This shaft carries the crank that makes a toy robot dance. Lengths run rearward from the rear face of its front bearing.

| Neighbour | Bore, mm | From, to |
|---|---|---|
| Crank hub, zinc, pressed on the shaft | 4.92 | −10.2, −5.1 |
| Front bearing, acetal | 6.15 | −4.9, 0 |
| Clutch ring, driven, with a hexagon socket 7.1 across flats and 1.2 deep in front | 5.15 | 0.2, 2.4 |
| Gear and spring, loose | 5.15 and 5.4 | 2.4, 9.9 |
| Rear bearing, acetal | 5.15 | 11.0, 12.6 |

Ring, gear, spring and a 0.2 mm shim are slipped on from behind, and a DIN 6799 clip of size 4 stops them at 10.1. The clutch passes 0.12 N m. A push on the toy puts 270 N sideways on the crank pin, at −15.1. The shaft turns at up to 80 rpm in grease, and 60,000 are needed a year.

Bending decides the diameter. At the crank's shoulder the moment is 270 × 9.95 = 2,690 N mm; on Ø5 that makes 220 MPa, and Ø4 would nearly double it. So the part is steel, and at this volume it is headed from wire, with little waste.

Heading also gives the hexagon: 7 mm across flats and 1.2 mm thick, it drives the clutch ring and takes the spring's thrust. Ahead of it is the Ø6 journal, whose front shoulder stops the crank. The larger journal keeps the pressure in the front bearing to about 18 MPa. The short rear bearing takes 240 N. The 0.3 mm lead-in at its mouth and the chamfer on the shaft's end leave 5 × 1.0 mm to carry it, so the pressure is 48 MPa; acetal yields at about 65 MPa, and bears that in a brief push.

Behind the hexagon the shaft is Ø5 to its end, so ring, gear and spring slide on from the rear without passing the crank's seat. A Ø4 groove, 0.74 mm wide, takes the clip. Its distance from the hexagon sets the spring's fitted length and so the slip torque. The whole shaft is 22.6 mm long.

A plain seat for the crank won't do: Ø5 in a 4.92 bore stretches the zinc by 1.6%, several times its elastic limit, and the grip fades as zinc creeps. So the seat has a straight knurl along its 4.9 mm, Ø5 over the crests and Ø4.8 at the roots, which bites into the hub and carries the torque. The seat is headed at about Ø4.9, and the knurl is rolled into it. Each of the 20 ridges pushes 0.012 mm² of zinc aside, and the groove beside it has room for 0.023. The clutch's 0.12 N m puts 49 N on the ridges' flanks; they bite 0.04 mm deep over the 4.3 mm between the chamfers of shaft and bore, so the pressure is 49 / (20 × 0.04 × 4.3) = 14 MPa, which zinc bears easily. At the roots the bending stress is 250 MPa, which cold-headed steel bears.

The part in build123d (millimetres):

```python
"""Output shaft. z = 0 is the hexagon's face toward the front bearing, 0.2 behind the brief's datum; z runs rearward."""

import math
from build123d import *

THIN = 1.6  # inner walls and floors
PLAY = 0.3  # beside a moving piece
LEAD_IN = 0.3  # the chamfer at the shaft's ends
LEG = 19
SHAFT = 5
JOURNAL = 6
HEXAGON = 7
HEXAGON_W = 1.2
CLIP = (4, 9, 0.7)
CLIP_Y = 21.5
FRAME_Y = LEG / 2 + PLAY
BOX_IN, BOX_BACK = FRAME_Y + THIN, 22.4
COLLAR_Y = BOX_IN + 0.2
CRANK_Y = (1.2, 3.6, 6.3)
KNURL, KNURL_GROOVES, KNURL_FLOOR = 4.8, 20, 0.35  # on the crank's seat: diameter at the roots, number of grooves, width of their floors


def shaft_profile():
    """The headed shape, but with the hexagon's corners as a round and the crank's seat at the Ø5 of its rolled crests:
    crank seat, journal, collar, and the plain end for the clutch."""
    r, j, c = SHAFT / 2, JOURNAL / 2, HEXAGON / math.sqrt(3)
    start, shoulder, end = (y - COLLAR_Y for y in (CRANK_Y[0] + 0.2, CRANK_Y[2], BOX_BACK + THIN))
    return [(0, start), (r - LEAD_IN, start), (r, start + LEAD_IN), (r, shoulder), (j, shoulder), (j, 0), (c, 0), (c, HEXAGON_W), (r, HEXAGON_W),
            (r, end - LEAD_IN), (r - LEAD_IN, end), (0, end)]


def clip_groove():
    return CLIP_Y - COLLAR_Y - 0.04, CLIP_Y - COLLAR_Y + CLIP[2]


def knurl_groove():
    """A groove's section from its floor out past the crests, with flanks at 45 degrees."""
    w, out = KNURL_FLOOR / 2, SHAFT - KNURL
    return [(0, -w), (out, -w - out), (out, w + out), (0, w)]


def turned(points):
    with BuildPart() as part:
        with BuildSketch(Plane.XZ):
            Polygon(*points, align=None)
        revolve(axis=Axis.Z)
    return part.part


def make_ring(bore, d, a, b):
    return turned([(bore / 2, a), (d / 2, a), (d / 2, b), (bore / 2, b)])


with BuildPart() as shaft:
    with BuildSketch(Plane.XZ):
        Polygon(*shaft_profile(), align=None)
    revolve(axis=Axis.Z)
    with BuildSketch():
        Circle(HEXAGON)
        RegularPolygon(HEXAGON / 2, 6, major_radius=False, mode=Mode.SUBTRACT)
    extrude(amount=HEXAGON_W, mode=Mode.SUBTRACT)
    add(make_ring(CLIP[0], JOURNAL, *clip_groove()), mode=Mode.SUBTRACT)
    with BuildSketch(Plane.XY.offset(CRANK_Y[2] - COLLAR_Y)):  # the knurl, from the journal's shoulder forward
        with PolarLocations(KNURL / 2, KNURL_GROOVES):
            Polygon(*knurl_groove(), align=None)
    extrude(amount=CRANK_Y[0] - CRANK_Y[2], mode=Mode.SUBTRACT)

result = shaft.part
```
